Two of the disc brakes on a lifting arm hang under a level steel shelf, 12 mm thick and 75 mm wide. We need the upright that joins the shelf's end to a vertical steel wall. The shelf is welded to the front of it, flush at the bottom.

Heights count from the shelf's underside. In the wall are two M8 threads at 42 mm and two 8 mm dowels at 22 mm, each pair 50 mm apart and centred; the dowels stand out 5.7 mm. Up to 70 mm of height is free.

When it grips, the brake drags sideways with 1.6 kN, 43 mm under the shelf and up to 82 mm out from the wall. It may do so in either direction, many times a day, and must not creep. 240 a year, all alike.

The drag acts 65 mm below the dowels and so twists the leg on the wall with 104 N m. Over the 50 mm between the dowels that is 2.1 kN each; with half the drag, 2.2 kN. On 8 x 5.7 mm of contact it makes 49 MPa, so the dowels stop any creep. The 82 mm reach also pries at the wall with 131 N m, which the screws' clamping takes.

The leg is 12 mm S355, the shelf's own thickness, which suits the weld between them. That depth also takes blind dowel holes of 6.3 mm from the back and 5.5 mm counterbores for low M8 heads from the front.

Its outline is 75 x 60 mm, as wide as the shelf, with the two top corners rounded to 8 mm. It is laser-cut and drilled. The dowel holes are drilled and reamed after welding, 0.1 mm over size, because the weld would shift them and a reamer only follows its pilot hole.

CAD program (build123d, mm):

```python
"""Shelf leg, lying on its back: y is the height over the shelf's underside, and z runs out from the wall."""

import math
from collections import namedtuple
from build123d import *

CALIPER_W = 75
SHELF_T = 12
LEG_H = 60
LEG_SCREW_Z = 42
LEG_DOWEL_Z = 22
LEG_SCREW_Y = 25
DOWEL_PLAY = 0.1
SHORT_D = 8
SHORT_SEAT = 6.3
UP = (0, 0, 1)
DOWN = (0, 0, -1)
BASE = (Align.CENTER, Align.CENTER, Align.MIN)
SIDES = (-1, 1)
CLEARANCE = {4: 4.5, 5: 5.5, 6: 6.6, 8: 9, 10: 11, 12: 13.5, 16: 17.5}
HEAD_D = {4: 7, 5: 8.5, 6: 10, 8: 13, 10: 16, 12: 18}  # ISO 4762, DIN 7984
LOW_HEAD = {6: 4, 8: 5}  # DIN 7984
DRILL_POINT = 118
REAM_STOCK = 0.3
REAM_RUN = 0.5
LEAD_ANGLE = 30
Holes = namedtuple("Holes", "kind points along d depth through tap thread pitch sink recess lead", defaults=(0, 0, 0, 0, None, 0))


def tan(degrees):
    return math.tan(math.radians(degrees))


def drilled(points, along, d, depth, through=True):
    return Holes("drill", points, along, d, depth, through)


def reamed(points, along, d, depth, through=True):
    return Holes("ream", points, along, d, depth, through)


def for_screw(points, along, m, depth, head="proud"):
    """Clearance holes for a head that stands proud, or is countersunk, or lies in a counterbore ("cap", "low")."""
    holes = drilled(points, along, CLEARANCE[m], depth)
    if head == "sunk":
        return holes._replace(sink=2.24 * m)
    if head == "proud":
        return holes
    return holes._replace(recess=(HEAD_D[m] + 1, (LOW_HEAD[m] if head == "low" else m) + 0.5))


def drill(*sets):
    """Cuts each set of holes in the part that is being built."""
    for holes in sets:
        with Locations(*[Plane(point, z_dir=holes.along) for point in holes.points]):
            if holes.depth > holes.thread:
                Cylinder(holes.d / 2, holes.depth, align=BASE, mode=Mode.SUBTRACT)
            if holes.kind in ("drill", "ream") and not holes.through:
                pilot, beyond = ((holes.d - REAM_STOCK) / 2, REAM_RUN) if holes.kind == "ream" else (holes.d / 2, 0)
                Cylinder(pilot, holes.depth + beyond, align=BASE, mode=Mode.SUBTRACT)
                with Locations((0, 0, holes.depth + beyond)):
                    Cone(pilot, 0, pilot / tan(DRILL_POINT / 2), align=BASE, mode=Mode.SUBTRACT)
            if holes.tap:
                Cylinder(holes.tap / 2, holes.thread, align=BASE, mode=Mode.SUBTRACT)
            if holes.recess:
                Cylinder(holes.recess[0] / 2, holes.recess[1], align=BASE, mode=Mode.SUBTRACT)
            if holes.sink:
                Cone(holes.sink / 2, holes.d / 2, (holes.sink - holes.d) / 2, align=BASE, mode=Mode.SUBTRACT)
            if holes.lead:
                Cone(holes.d / 2 + holes.lead * tan(LEAD_ANGLE), holes.d / 2, holes.lead, align=BASE, mode=Mode.SUBTRACT)


def outline(*corners):
    """A flat outline through corners (x, y) or (x, y, radius)."""
    with BuildSketch() as flat:
        Polygon(*[corner[:2] for corner in corners], align=None)
        for x, y, *radius in corners:
            if radius:
                fillet(flat.vertices().sort_by_distance((x, y, 0))[0], radius[0])
    return flat.sketch


LEG_HOLES = [for_screw([(side * LEG_SCREW_Y, LEG_SCREW_Z, SHELF_T) for side in SIDES], DOWN, 8, SHELF_T, "low"),
             reamed([(side * LEG_SCREW_Y, LEG_DOWEL_Z, 0) for side in SIDES], UP, SHORT_D + DOWEL_PLAY, SHORT_SEAT, through=False)]

half = CALIPER_W / 2
with BuildPart() as leg:
    extrude(outline((-half, 0), (half, 0), (half, LEG_H, 8), (-half, LEG_H, 8)), SHELF_T, dir=UP)
    drill(*LEG_HOLES)

result = leg.part
```
